Children switch this toy quadcopter on and off with one large button in the middle of its deck. It has to work a tiny switch on the circuit board without ever crushing it.

Heights from the floor, x and y from the centre, mm:
- Deck: hole 18.7 across, surface at about z 38.4; collar round the hole with its underside at z 36.6, out to 21.4 diameter.
- Key hanging from the deck: 1.6 wide, at x 0, y 9.5 to 10.9, down to z 35.15.
- Switch: plunger 2.2 across, top at z 33.5, travel 0.25, force 4 N.
- Board: top at z 31; four screw heads, 2.7 across, top at z 32.15, at (±12.8, ±7).
- Must be found by touch and recognised as the power button; must not fall out upside down.
- 100,000 a year.

The switch needs 4 N and a quarter of a millimetre, but a child may lean on the button. So it gets its own stops: four fins end 0.7 mm above the board's screw heads. The switch bottoms first; the fins help only once cap and stem have given another 0.45 mm, so a hard push is still to be tested.

It is a grey ABS cap, 18.3 mm across, 0.2 mm clear of the hole all round. A central stem, 2 mm thick at its tip, rests on the plunger. A flange of 20.8 mm sits under the collar with 0.25 mm of free lift, so the button can't drop out and never preloads the switch. The flange's notch, 2 mm wide, takes the key and keeps the fins over their screws.

Eight low bumps and a power symbol sunk 0.25 mm mark it for finger and eye. Parting under the flange lets the mould gate sit on the flange's edge, out of sight.

CAD program (CadQuery, mm):

```python
"""Button."""

import math
import cadquery as cq

DRAFT = 1
BUTTON_D = 18.3
BUTTON_TOP = 38.7
COLLAR_Z, FLANGE_D, FLANGE_T, KEY_W = 36.6, 20.8, 1.2, 1.6
BUTTON_LIFT = 0.25
FIN_GAP = 0.7
FIN_T = 1.1
FIN_R = 15
FLANGE_Z = COLLAR_Z - BUTTON_LIFT - FLANGE_T
BUMP_AT, BUMP_D, BUMP_H, SYMBOL_R, SYMBOL_W, SYMBOL_DEPTH = 6.7, 2.3, 0.45, 4.8, 0.55, 0.25
BOARD_Z, BOARD_T = 30.2, 0.8
BOARD_TOP = BOARD_Z + BOARD_T
PILLARS = [(x, y) for x in (-12.8, 12.8) for y in (-7, 7)]
PLUNGER_H = 2.5
HEAD_H = 1.15


def slope(degrees):
    return math.tan(math.radians(degrees))


def polar(radius, degrees):
    return radius * math.cos(math.radians(degrees)), radius * math.sin(math.radians(degrees))


def block(at, size, low, high, draft=DRAFT):
    """A drafted block, `size` at its root `low`, narrower toward `high`."""
    return cq.Workplane("XY", origin=(*at, low)).rect(*size).extrude(high - low, taper=draft)


low, high, stem = FLANGE_Z, FLANGE_Z + FLANGE_T, BOARD_TOP + PLUNGER_H
button = (
    cq.Workplane("XZ")
    .polyline([
        (0, stem), (1, stem), (1.1, BUTTON_TOP - 1.3), (BUTTON_D / 2 - 1.3, BUTTON_TOP - 1.3),
        (BUTTON_D / 2 - 1.2, low), (FLANGE_D / 2, low), (FLANGE_D / 2 - 0.03, high),
        (BUTTON_D / 2, high), (BUTTON_D / 2 - 0.04, BUTTON_TOP), (0, BUTTON_TOP),
    ])
    .close()
    .revolve(360, (0, 0), (0, 1))
    .faces(">Z").edges().fillet(0.4)
)

skirt = BUTTON_D / 2 - 0.7
for x, y in PILLARS:
    angle = math.degrees(math.atan2(y, x))
    for inner, outer, root, end in (
        (0.6, skirt, BUTTON_TOP - 1.2, low),
        (skirt, FIN_R, low, high),
        (3.5, FIN_R, low, BOARD_TOP + HEAD_H + FIN_GAP),
    ):
        fin = block(((inner + outer) / 2, 0), (outer - inner, FIN_T + 2 * (root - low) * slope(DRAFT)), root, end)
        button = button.union(fin.rotate((0, 0, 0), (0, 0, 1), angle))

ball = (BUMP_D**2 / 4 + BUMP_H**2) / (2 * BUMP_H)
bumps = (
    cq.Workplane("XY", origin=(0, 0, BUTTON_TOP + BUMP_H - ball))
    .polarArray(BUMP_AT, 22.5, 360, 8)
    .sphere(ball, angle1=math.degrees(math.asin(1 - (BUMP_H + 0.2) / ball)), angle2=90)
)
button = button.union(bumps)

symbol_in, symbol_out = SYMBOL_R - SYMBOL_W / 2, SYMBOL_R + SYMBOL_W / 2
symbol = (
    cq.Workplane("XY", origin=(0, 0, BUTTON_TOP))
    .moveTo(*polar(symbol_out, 118))
    .threePointArc(polar(symbol_out, 270), polar(symbol_out, 422))
    .tangentArcPoint(polar(symbol_in, 422), relative=False)
    .threePointArc(polar(symbol_in, 270), polar(symbol_in, 118))
    .tangentArcPoint(polar(symbol_out, 118), relative=False)
    .close()
    .moveTo(0, SYMBOL_R)
    .slot2D(3.2, SYMBOL_W, 90)
    .extrude(-SYMBOL_DEPTH)
)
button = button.cut(symbol)

key = (
    cq.Workplane("XY", origin=(0, BUTTON_D / 2 + 1.2, low))
    .box(KEY_W + 0.4, 2, FLANGE_T, centered=(True, True, False))
)
button = button.cut(key)

result = button
```
